Inside a wheel actuator, this piece hangs the motor's stator from the gearbox and holds the output carrier's rear bearing. Depths run rearward from its front face.

- Ring gear in front: flange 80 mm across; body 62.98 mm, reaching 7 mm deep. Six M3 screws on 73 mm, first at 30°; two 3 mm dowels at 0° and 180°, which only clock.
- Bearing: 42 mm outside, from 13.5 to 20.5 mm, sliding in from the front, with a 0.3 mm shim behind it. Load 163 N radial.
- Carrier in front of it: 50 mm across.
- Stator sleeve: 58 mm bore, ending at 9.5 mm; its flange, with a 45.5 mm eye, seats at 18.5 mm. Five M2.5 screws from the rear on 51 mm, at 60° to 300°. The stack on it also ends at 9.5 mm, and its height varies by some tenths.
- Winding: begins at 67.4 mm diameter.
- Rotor floor at 26.5 mm.
- Torque 5.9 Nm; 47 W of heat passes forward; 1,000 a year.

Stator and carrier must share one axis, and the stator's heat has to pass forward, so this is one piece of 6061, turned and then milled. The stator's pilot comes first; the ring gear's register and the bearing seat follow in one chucking.

The shape steps inward towards the rear. A 63 mm register takes the ring gear's body, and its 1.5 mm wall ends at 66 mm, 0.7 mm clear of the winding. Behind it a 57.96 mm pilot centres the sleeve. The pilot's shoulder stands 0.8 mm off the stack, so a tall stack still lets the sleeve seat on its own face.

A 5 mm web carries that face and is tapped right through for the M2.5 screws. Inside it the bearing seat is 42.01 mm, so the ring slides while the shim sets its end play. The lip behind has a 39 mm bore, so through the shim it backs only the outer ring.

The 2.5 mm front flange has slots for the dowels, so the register alone centres the part.

The part in FreeCAD (millimetres):

```python
"""Stator support. Its front face lies on z = 0 and its rear looks down, so the brief's depths are negative here.

STACK_TOP and the heights named Z count from the actuator's rear; SUPPORT_Z is the front face.
"""

import math
import FreeCAD as App
import Part
from FreeCAD import Vector

CLEAR = {2.2: 2.4, 2.5: 2.7, 3: 3.2, 4: 4.2}  # close clearance holes
EDGE = 0.5
LEAD = 0.3
SLIP = 0.04  # play of the stator's pilot in the sleeve
LOOSE, SLIDING = 0.02, 0.01  # play of the dowel slots, and of the bearing's outer ring, which slides (H7)
FRONT_Z = 55
DOWEL_D = 3
CARRIER_BEARING = (30, 42, 7)
SHOULDER = 1.5
SHIM_T = 0.3  # one of a set; each unit gets the one that leaves it 0.05 of end play
GEAR_Z = 46
WASHER_T = 0.5
RING_D, RING_FLANGE_T, GEARBOX_D = 63, 2, 80
GEARBOX_PCD = 73
GEARBOX_SCREWS = 6
GEARBOX_ANGLE = 30
GEARBOX_M = 3
DOWEL_FLOAT = 0.6
CARRIER_Z = GEAR_Z - WASHER_T
CARRIER_T = 5
CARRIER_STEP = 1
CARRIER_BEARING_Z = CARRIER_Z - CARRIER_T - CARRIER_STEP - CARRIER_BEARING[2]
SHEET_T, SHEETS = 0.35, 40
STACK_L, STACK_TOP = SHEET_T * SHEETS, 43.5
STACK_Z = STACK_TOP - STACK_L
SUPPORT_Z, SUPPORT_FLANGE_T, SUPPORT_WALL, SUPPORT_WEB_T = FRONT_Z - RING_FLANGE_T, 2.5, 1.5, 5
SUPPORT_GAP = 0.8
SLEEVE_BORE = 58
SLEEVE_PCD = 51
SLEEVE_M = 2.5


def polar(r, angle):
    return r * math.cos(math.radians(angle)), r * math.sin(math.radians(angle))


def half_section(corners):
    """Face of a turned piece. A corner is (r, z), or (r, z, size) with a chamfer."""
    places = [Vector(c[0], 0, c[1]) for c in corners]
    points = []
    for i, corner in enumerate(corners):
        place = places[i]
        if len(corner) == 3:
            for neighbour in (places[i - 1], places[(i + 1) % len(places)]):
                points.append(place + (neighbour - place).normalize() * corner[2])
        else:
            points.append(place)
    return Part.Face(Part.makePolygon(points + points[:1]))


def pattern(pcd, count, angle=0):
    return [polar(pcd / 2, angle + 360 * k / count) for k in range(count)]


GEARBOX_HOLES = pattern(GEARBOX_PCD, GEARBOX_SCREWS, GEARBOX_ANGLE)
GEARBOX_DOWELS = pattern(GEARBOX_PCD, 2)
SLEEVE_SCREWS = pattern(SLEEVE_PCD, 6)[1:]  # one place stays blank, so that the stator fits one way only


def dowel_slot(pcd, d):
    """It lies on +x."""
    x, r = pcd / 2, (d + LOOSE) / 2
    end = (d + DOWEL_FLOAT) / 2
    flat = end - r
    a, b = Vector(x - flat, -r, 0), Vector(x + flat, -r, 0)
    c, e = Vector(x + flat, r, 0), Vector(x - flat, r, 0)
    return Part.Face(Part.Wire([
        Part.LineSegment(a, b).toShape(),
        Part.Arc(b, Vector(x + end, 0, 0), c).toShape(),
        Part.LineSegment(c, e).toShape(),
        Part.Arc(e, Vector(x - end, 0, 0), a).toShape(),
    ]))


SUPPORT_END, SUPPORT_SHOULDER = STACK_Z - SUPPORT_Z, STACK_TOP + SUPPORT_GAP - SUPPORT_Z
SUPPORT_SEAT, SUPPORT_WEB = CARRIER_BEARING_Z - SHIM_T - SUPPORT_Z, CARRIER_BEARING_Z + CARRIER_BEARING[2] - SUPPORT_Z
SUPPORT_FACE, SUPPORT_SEAT_D = SUPPORT_WEB - SUPPORT_WEB_T, CARRIER_BEARING[1] + SLIDING
SUPPORT_BOSS_R, SUPPORT_PILOT_R, SUPPORT_ROOM_R = CARRIER_BEARING[1] / 2 + SUPPORT_WALL, (SLEEVE_BORE - SLIP) / 2, SLEEVE_BORE / 2 - SUPPORT_WALL
SUPPORT_OUTSIDE = [(SUPPORT_BOSS_R, SUPPORT_END, EDGE), (SUPPORT_BOSS_R, SUPPORT_FACE), (SUPPORT_PILOT_R, SUPPORT_FACE, EDGE), (SUPPORT_PILOT_R, SUPPORT_SHOULDER),
                   (RING_D / 2 + SUPPORT_WALL, SUPPORT_SHOULDER, EDGE), (RING_D / 2 + SUPPORT_WALL, -SUPPORT_FLANGE_T), (GEARBOX_D / 2, -SUPPORT_FLANGE_T, LEAD), (GEARBOX_D / 2, 0)]
SUPPORT_INSIDE = [(RING_D / 2, 0, EDGE), (RING_D / 2, SUPPORT_SHOULDER + SUPPORT_WALL), (SUPPORT_ROOM_R, SUPPORT_SHOULDER + SUPPORT_WALL), (SUPPORT_ROOM_R, SUPPORT_WEB),
                  (SUPPORT_SEAT_D / 2, SUPPORT_WEB, EDGE), (SUPPORT_SEAT_D / 2, SUPPORT_SEAT), (CARRIER_BEARING[1] / 2 - SHOULDER, SUPPORT_SEAT), (CARRIER_BEARING[1] / 2 - SHOULDER, SUPPORT_END)]

slot = dowel_slot(GEARBOX_PCD, DOWEL_D).extrude(Vector(0, 0, -SUPPORT_FLANGE_T))
support = half_section(SUPPORT_OUTSIDE + SUPPORT_INSIDE).revolve(Vector(0, 0, 0), Vector(0, 0, 1), 360)
cuts = [Part.makeCylinder(SLEEVE_M / 2, SUPPORT_WEB_T, Vector(x, y, SUPPORT_FACE)) for x, y in SLEEVE_SCREWS]
cuts += [Part.makeCylinder(CLEAR[GEARBOX_M] / 2, SUPPORT_FLANGE_T, Vector(x, y, -SUPPORT_FLANGE_T)) for x, y in GEARBOX_HOLES]
cuts += [slot.rotated(Vector(0, 0, 0), Vector(0, 0, 1), 360 * k / len(GEARBOX_DOWELS)) for k in range(len(GEARBOX_DOWELS))]

result = support.cut(cuts)
Part.show(result)
```
